This cover closes the front of a survey drone's pod; 150 are needed a year. Measure forward from the pod's seam plane, sideways from the centreline and up from the chin piece's top edge. At the seam the pod is about 325 wide and its top is 174 up. The chin's edge is level, but rises about 20 in a 25 radius near the seam. Each side has three 2.2 mm tapping screws into bosses behind the cover, at 6.5, 26 and 60 forward and 65, 45 and 7 up. Two cameras, 16 in diameter and 22 long, sit 111 to each side, 59 forward and 56 up, and must see from straight ahead to 29° toward the centreline. A radar behind the cover looks forward through it. Air at 30 m/s presses on it with about 30 N, in sun and rain, from -20 to 50 °C.

The radar rules out metal and carbon, so the cover is plastic. A formed sheet could give the outer curve, but not the camera holders behind it, and an injection mould would not pay at 150 a year. I print it in tough resin and paint it against the sun.

The skin is 1.2 mm thick, which is enough for 30 N spread over the whole nose. Each camera slides into a sleeve with a 16.3 mm bore that grows from the skin and reaches 12 mm behind the lens face. The bore has no stop, so the camera is set to its depth by hand and bedded in silicone, which holds it and keeps the rain out. In front of it a groove is swept from straight ahead to 29° inward, so that the skin does not cut into the view.

The lower edge follows the chin with a 0.3 mm gap, and the rear edge stands 0.3 mm off the seam plane, which leaves room for paint and print error. Left open, this gap would let rain be driven in along the chin at 30 m/s, so I have it covered, along chin and seam, with weatherproof plastic tape once the screws are in. The tape is peeled off to remove the cover, and a new strip goes on afterwards. The six screws pass through 2.5 mm holes; the middle one on each side sits in a shallow dish. The rear hole on each side, 6.5 forward, lies within 0.5 of the edge where the pod is widest, so the program takes the skin's slope there over a step of only 0.01, which sets the hole square to the skin. A step of 0.5 would reach past that edge and lean the hole about 19° too far forward, so that its screw's head, 4.2 wide, would bear on one edge and stand over 1 mm off the skin at the other. The boss behind that hole belongs to the frame that the cover is screwed to, and leans forward by those 19°: I ask the frame's designer to turn it in line with the hole.

CAD program (CadQuery, mm):

```python
"""Nose cover. x runs to the left, y aft and z up; the seam plane lies at y = -340, the centreline at x = 0 and the chin's level edge at z = 218."""

import math
import cadquery as cq

SEAM = 0.09  # from a formed shell's rim to its parting
DIHEDRAL, INCIDENCE, WING_Z = 3, 1.6, 339
BODY_END = 535
WING_JOINT = 680
HALF_SPAN = 1750
ROOT_LE, ROOT_TE, LE_SWEEP, TE_SWEEP = -149, 186, 0.045, -0.086
WING_ABOVE, WING_BELOW = (32, 23), (11, 6)  # at joint and tip, inside the skin
WING_WALL = 0.9
UPPER_CURVE, LOWER_CURVE = (0.33, 2.2, 1.7, 1), (0.24, 2, 1.25, 1)  # crest, fullness of the nose, powers of the run-out
BODY_WALL = 1.2
NOSE_SEAM = -340
BODY_ROWS = [
    (0, -448, 288, 299, 322, 403, 198, (0.40, 2.9, 2.6, 1.7), (0.44, 4.1, 11, 2.6)),
    (55, -442, 288, 298, 322, 402, 198, (0.40, 2.9, 2.6, 1.7), (0.44, 4.1, 10.5, 2.5)),
    (100, -424, 289, 294, 323, 400, 198, (0.40, 3.0, 2.4, 1.5), (0.44, 4.2, 9, 2.1)),
    (130, -400, 291, 288, 326, 399, 201, (0.39, 3.1, 2.2, 1.35), (0.42, 4.3, 6.5, 1.55)),
    (148, -373, 295, 283, 330, 398, 209, (0.38, 3.2, 2.1, 1.25), (0.39, 4.2, 4, 1.25)),
    (159, -347, 303, 279, 333, 397, 226, (0.37, 3.2, 2.0, 1.2), (0.35, 4.0, 2.7, 1.1)),
    (168, -322, 314, 275, 336, 396, 260, (0.36, 3.1, 2.0, 1.1), (0.31, 3.4, 2.1, 1)),
    (179, -294, 327, 270, 339, 395, 292, (0.35, 3.0, 1.9, 1.05), (0.28, 2.8, 1.8, 1)),
    (198, -256, 339, 261, 343, 393, 315, (0.34, 2.8, 1.8, 1), (0.26, 2.4, 1.6, 1)),
    (232, -214, 347, 245, 347, 391, 330, (0.34, 2.4, 1.8, 1), (0.25, 2.1, 1.4, 1)),
    (290, -184, 353, 225, 353, 391, 339, (0.33, 2.25, 1.7, 1), (0.24, 2, 1.3, 1)),
    (370, -167, 358, 212, 358, 393, 346, UPPER_CURVE, LOWER_CURVE),
]
CHIN_Z = 218
CHIN_RADIUS = 25
NOSE_SCREWS = [(-346.5, 283), (-366, 263), (-400, 225)]
NOSE_DISH = (16, 2)
FRONT_CAMERA, CAMERA, SCOOP_ANGLE = (111, -399, 274), (16, 22), 29
Y = cq.Vector(0, 1, 0)


def sin(angle):
    return math.sin(math.radians(angle))


def cos(angle):
    return math.cos(math.radians(angle))


def tan(angle):
    return math.tan(math.radians(angle))


def both(tool):
    """A shape on the left side, together with its mirror image on the right."""
    return tool.mirror("YZ", union=True)


def root_of(f, low, high):
    for _ in range(32):
        middle = (low + high) / 2
        low, high = (middle, high) if f(middle) < 0 else (low, middle)
    return low


def blend(rows, keys):
    """A function that gives a row for any key, on curves that never overshoot the given rows."""
    steps = [b - a for a, b in zip(keys, keys[1:])]
    rates = [[(v - u) / h for u, v in zip(a, b)] for a, b, h in zip(rows, rows[1:], steps)]
    slopes = [rates[0], *([2 * p * q / (p + q) if p * q > 0 else 0 for p, q in zip(a, b)] for a, b in zip(rates, rates[1:])), rates[-1]]

    def row(key):
        k = sum(key > inner for inner in keys[1:-1])
        h = steps[k]
        t = (key - keys[k]) / h
        return [(1 + 2 * t) * (1 - t) ** 2 * a + t * (1 - t) ** 2 * h * p + t * t * (3 - 2 * t) * b + t * t * (t - 1) * h * q for a, b, p, q in zip(rows[k], rows[k + 1], slopes[k], slopes[k + 1])]
    return row


def spaced(rows, count, step):
    """So many rows, at even steps."""
    keys = [0]
    for a, b in zip(rows, rows[1:]):
        keys.append(keys[-1] + step(a, b))
    row = blend(rows, keys)
    return [row(keys[-1] * k / (count - 1)) for k in range(count)]


def spline(points):
    return cq.Edge.makeSpline(points, parameters=list(range(len(points))))


def loft_of(outlines):
    wires = [cq.Wire.assembleEdges(edges) for edges in outlines]
    return cq.Workplane(obj=cq.Solid.makeLoft(wires))


def quadrant(p, q, count):
    """Points on a^p + b^q = 1, from (0, 1) to (1, 0)."""
    turns = [90 * k / count for k in range(1, count)]
    reach = [root_of(lambda r: (r * sin(t)) ** p + (r * cos(t)) ** q - 1, 0, 1.5) for t in turns]
    return [(0, 1), *((r * sin(t), r * cos(t)) for r, t in zip(reach, turns)), (1, 0)]


def contour(le, te, crest_z, curve):
    """One side of an aerofoil, as (y, z) from the leading to the trailing edge."""
    share, n, p, q = curve
    crest = le[0] + share * (te[0] - le[0])
    nose = [(crest + (le[0] - crest) * a, le[1] + (crest_z - le[1]) * b) for a, b in quadrant(n, n, 14)[:0:-1]]
    return nose + [(crest + (te[0] - crest) * a, te[1] + (crest_z - te[1]) * b) for a, b in quadrant(p, q, 16)]


def contour_z(le, te, crest_z, curve, y):
    share, n, p, q = curve
    crest = le[0] + share * (te[0] - le[0])
    end, p, q = (le, n, n) if y < crest else (te, p, q)
    return end[1] + (crest_z - end[1]) * max(1 - ((y - crest) / (end[0] - crest)) ** p, 0) ** (1 / q)


def wing_foil(x, side):
    le, te = ROOT_LE + LE_SWEEP * (x - WING_JOINT), ROOT_TE + TE_SWEEP * (x - WING_JOINT)
    (root, tip), curve = (WING_ABOVE, UPPER_CURVE) if side > 0 else (WING_BELOW, LOWER_CURVE)
    return (le, side * SEAM), (te, side * SEAM), side * (root + (tip - root) * (x - WING_JOINT) / (HALF_SPAN - WING_JOINT)), curve


def body_table():
    """The body's rows from end to end; the outer ones are the wing's own sections."""
    rows = [(*r[:7], *r[7], *r[8]) for r in BODY_ROWS]
    for x in (450, BODY_END):
        (le, _), (te, _), above, _ = wing_foil(x, 1)
        z, thicker = WING_Z + x * tan(DIHEDRAL), BODY_WALL - WING_WALL
        rows.append((x, le + thicker, z, te, z, z + above - thicker, z + wing_foil(x, -1)[2] + thicker, *UPPER_CURVE, *LOWER_CURVE))
    return [(-r[0], *r[1:]) for r in rows[:0:-1]] + rows


def body_foil(row, side):
    return (row[1], row[2] + side * SEAM), (row[3], row[4] + side * SEAM), row[5 if side > 0 else 6], row[7:11] if side > 0 else row[11:]


def incidence_drop(x, y):
    """The wing's incidence, which fades out toward the level pod."""
    t = min(max((abs(x) - 130) / 170, 0), 1)
    return y * tan(INCIDENCE) * t * t * (3 - 2 * t)


body_rows = spaced(body_table(), 85, lambda a, b: math.hypot(b[0] - a[0], 0.6 * (b[1] - a[1]), 1.2 * (b[6] - a[6])))
body_row = blend(body_rows, [r[0] for r in body_rows])


def body_grid(side):
    return [[cq.Vector(r[0], y, z - incidence_drop(r[0], y)) for y, z in contour(*body_foil(r, side))] for r in body_rows]


def body_z(x, y, side):
    return contour_z(*body_foil(body_row(x), side), y) - incidence_drop(x, y)


def on_body(x, y, side, out=BODY_WALL, step=0.5):
    """The plane on the top or belly over (x, y), so far outside the skin's inner face; its z points out. The skin's slope is taken over a step each way."""
    normal = cq.Vector(body_z(x - step, y, side) - body_z(x + step, y, side), body_z(x, y - step, side) - body_z(x, y + step, side), 2 * step).normalized() * side
    return cq.Plane(cq.Vector(x, y, body_z(x, y, side)) + normal * out, Y.cross(normal), normal)


def on_flank(y, z, out=BODY_WALL, step=0.5):
    """The same on the pod's left flank."""
    return on_body(root_of(lambda x: body_z(x, y, -1) - z if body_row(x)[1] < y else 1, 0, 220), y, -1, out, step)


def lifted(grid, by, side):
    """A net of points, moved out along its normals."""
    def normal(i, j):
        across = grid[min(i + 1, len(grid) - 1)][j] - grid[max(i - 1, 0)][j]
        n = across.cross(grid[i][min(j + 1, len(grid[i]) - 1)] - grid[i][max(j - 1, 0)]) * side
        return (n if 0 < i < len(grid) - 1 else cq.Vector(0, n.y, n.z)).normalized()
    return [[p + normal(i, j) * by for j, p in enumerate(line)] for i, line in enumerate(grid)]


def between(inner, outer):
    return loft_of([[spline(a), cq.Edge.makeLine(a[-1], b[-1]), spline(b), cq.Edge.makeLine(b[0], a[0])] for a, b in zip(inner, outer)])


def nose_grid(by):
    grid = [upper[10:0:-1] + [(upper[0] + lower[0]) * 0.5] + lower[1:11] for upper, lower in zip(body_grid(1), body_grid(-1))]
    return [line for line in lifted(grid, by, -1) if line[10].y < NOSE_SEAM + 30]


# The rear screws lie so near the pod's edge that only a short step stays on the flank
NOSE_SPOTS = [on_flank(y, z, BODY_WALL - NOSE_DISH[1] * (k == 1), 0.5 if k else 0.01) for k, (y, z) in enumerate(NOSE_SCREWS)]
DISH = NOSE_SPOTS[1]
SCOOP = cq.Plane(FRONT_CAMERA, (0, 0, 1), (-sin(SCOOP_ANGLE), -cos(SCOOP_ANGLE), 0))
FRONT = cq.Plane(FRONT_CAMERA, (1, 0, 0), (0, -1, 0))


def peg(place, d, z0, z1):
    return cq.Workplane(place).workplane(offset=z0).circle(d / 2).extrude(z1 - z0)


def cone(place, r0, r1, height, z0=0):
    return cq.Workplane(obj=cq.Solid.makeCone(r0, r1, height, place.origin + place.zDir * z0, place.zDir))


def nose_skin():
    ahead = cq.Workplane("XZ", origin=(0, NOSE_SEAM - 0.3, 300)).rect(400, 400).extrude(200)
    return between(nose_grid(0), nose_grid(BODY_WALL)).intersect(ahead)


def chin_zone(more):
    y, z = NOSE_SEAM - CHIN_RADIUS - 2, CHIN_Z + CHIN_RADIUS
    radius = CHIN_RADIUS - more
    top = z - 5 + more
    return (
        cq.Workplane("YZ")
        .moveTo(-500, CHIN_Z - 50)
        .lineTo(-300, CHIN_Z - 50)
        .lineTo(-300, top)
        .lineTo(y + math.sqrt(radius ** 2 - (z - top) ** 2), top)
        .threePointArc((y + radius * cos(45), z - radius * sin(45)), (y, z - radius))
        .lineTo(-500, z - radius)
        .close()
        .extrude(200, both=True)
    )


def nose_room(by):
    return loft_of([[spline(line), cq.Edge.makeLine(line[-1], line[0])] for line in nose_grid(by)])


def scoop_fan(height, start):
    """What lies between the left front camera's line of sight and its scoop, so that the two make one smooth groove."""
    corners = [(start, 0), (70, 0), (70, SCOOP_ANGLE), (start, SCOOP_ANGLE)]
    return (
        cq.Workplane("XY", origin=FRONT_CAMERA)
        .polyline([(-r * sin(angle), -r * cos(angle)) for r, angle in corners])
        .close()
        .extrude(height / 2, both=True)
    )


room = nose_room(BODY_WALL / 2)
part = nose_skin().cut(chin_zone(0.3))  # this gap and the seam's are taped over once the screws are in

# Tubes that run from the nose's skin in to each camera
sleeves = (
    peg(FRONT, CAMERA[0] + 3, -12, 70)
    .union(peg(SCOOP, CAMERA[0] + 2, 1, 70))
    .union(scoop_fan(CAMERA[0] + 1.6, 2))
)
part = part.union(both(sleeves).intersect(room))
for bore in (
    peg(FRONT, CAMERA[0] + 0.3, -14, 60),
    peg(SCOOP, CAMERA[0] - 1, 3, 80),
    scoop_fan(CAMERA[0] - 1.3, 4),
):
    part = part.cut(both(bore))

dish, depth = NOSE_DISH
part = part.union(both(cone(DISH, dish / 2 - 2, dish / 2 + 1.5, depth + 0.5, -BODY_WALL)).intersect(room))
part = part.cut(both(cone(DISH, dish / 2 - 3, dish / 2 + 1.5, 1.5 * depth)))
for place in NOSE_SPOTS:
    part = part.cut(both(peg(place, 2.5, -2, 2)))

result = part
```
